Each end of a carbon rod needs a fitting that carries a plastic cup, in which a 15.875 mm ball turns. The ball's centre is the datum: the rod's tube, 15 mm outside and 12 mm inside, starts 26 mm away, and a 4 mm pin crosses it at 60 mm, square to both the rod and the cup's axis. Through a yoke on this pin a spring pulls the cup onto the ball, with 140 N at rest and 260 N when the cup is lifted over the ball. The cup is a half shell, 17.9 mm outside, that opens sideways with its rim 0.3 mm short of the centre and has a 2.4 mm stem at its back, by which a worn cup is punched out; opposite, the ball's stud, 8.9 mm thick at the ball and widening evenly to 19 mm at 36 mm from the ball's centre, leans up to 45 degrees towards the rod, and a sideways blow must let the ball leave. The rod's force reaches 680 N both ways, repeatedly, low mass counts because the rods move fast, and a year's robots take 720.

The force passes from a half-open shell into a round shank, off its centre, so this is the place to watch. I use 7075-T6, turned from bar, then milled open on one side.

The head is 23 mm in diameter round an 18 mm pocket. The 2.5 mm wall backs the whole cup, so the plastic can't creep away. Head and shank, 16 mm thick, blend with a 4 mm radius; I estimate 111 MPa there, to be tested.

The open side is cut level with the cup's rim and then rises on a 30 degree ramp. The ramp clears the leaning stud and lets the ball slide out after a blow.

A spigot of 11.9 mm, 42 mm long, is bonded in the tube. At 680 N the glue sees 0.43 MPa. The pin's hole is reamed square to the pocket, so the pin also sets the cup's direction. A 2.5 mm hole behind the pocket takes the stem and the punch.

CAD program (CadQuery, mm):

```python
"""Cup holder. Its spigot is bonded in the tube, and the yoke's pin goes through both and clocks the cup."""

import math
import cadquery as cq


def sin(angle):
    return math.sin(math.radians(angle))


def cos(angle):
    return math.cos(math.radians(angle))


LEAD_IN = 0.5
TUBE_BORE = 12
CUP_HEAD, CUP_SHANK, CUP_RELIEF, RELIEF_ROUND, RELIEF_RAMP = 23, 16, 7.5, 8, 30
HEAD_BLEND = 4  # the rod's pull passes from the head's thin shell into the shank here
CUP_RIM = 0.3  # the rim stops this far short of the ball's centre, so that a blow across the rod, or a swing beyond the stud's room, lifts the cup off
CUP = 18
CUP_STEM = 2.5
CUP_END, BOND = 68, 0.1
COLLAR_FROM = 26
PIN_AT = 60
PIN = 4


def holder_outline():
    """(radius, z) from the spigot's end to the shank."""
    spigot = (TUBE_BORE - BOND) / 2
    return [(spigot - LEAD_IN, CUP_END), (spigot, CUP_END - LEAD_IN), (spigot, COLLAR_FROM), (CUP_SHANK / 2, COLLAR_FROM)]


def holder_relief():
    """Level with the cup's rim, then a ramp that clears the stud and over which the ball leaves."""
    corner = CUP_RELIEF + RELIEF_ROUND * sin(RELIEF_RAMP / 2) / cos(RELIEF_RAMP / 2)
    y, z = CUP_RIM - CUP_HEAD * sin(RELIEF_RAMP), corner + CUP_HEAD * cos(RELIEF_RAMP)
    return (
        cq.Workplane("YZ", origin=(-CUP_HEAD, 0, 0))
        .polyline([(CUP_RIM, -CUP_HEAD), (CUP_RIM, corner), (y, z), (-CUP_HEAD, z), (-CUP_HEAD, -CUP_HEAD)])
        .close()
        .extrude(2 * CUP_HEAD)
        .edges("|X")
        .edges(cq.selectors.NearestToPointSelector((0, CUP_RIM, corner)))
        .fillet(RELIEF_ROUND)
    )


# the blend's centre, and where it meets the head
head = CUP_HEAD / 2
blend_r = CUP_SHANK / 2 + HEAD_BLEND
blend_z = math.sqrt((head + HEAD_BLEND) ** 2 - blend_r**2)
on_head = head / (head + HEAD_BLEND)

holder = (
    cq.Workplane(cq.Plane(origin=(0, 0, 0), xDir=(0, -1, 0), normal=(-1, 0, 0)))
    .moveTo(0, -head)
    .threePointArc((head, 0), (blend_r * on_head, blend_z * on_head))
    .tangentArcPoint((CUP_SHANK / 2, blend_z), relative=False)
    .polyline([*reversed(holder_outline()), (0, CUP_END)], includeCurrent=True)
    .close()
    .revolve(360, (0, 0), (0, 1))
)
holder = holder.cut(holder_relief())
holder = holder.cut(cq.Workplane("XY").sphere(CUP / 2))
holder = holder.cut(cq.Workplane("XZ").circle(CUP_STEM / 2).extrude(-CUP_HEAD / 2))
holder = holder.cut(cq.Workplane("YZ", origin=(-TUBE_BORE, 0, PIN_AT)).circle(PIN / 2).extrude(2 * TUBE_BORE))

result = holder
```
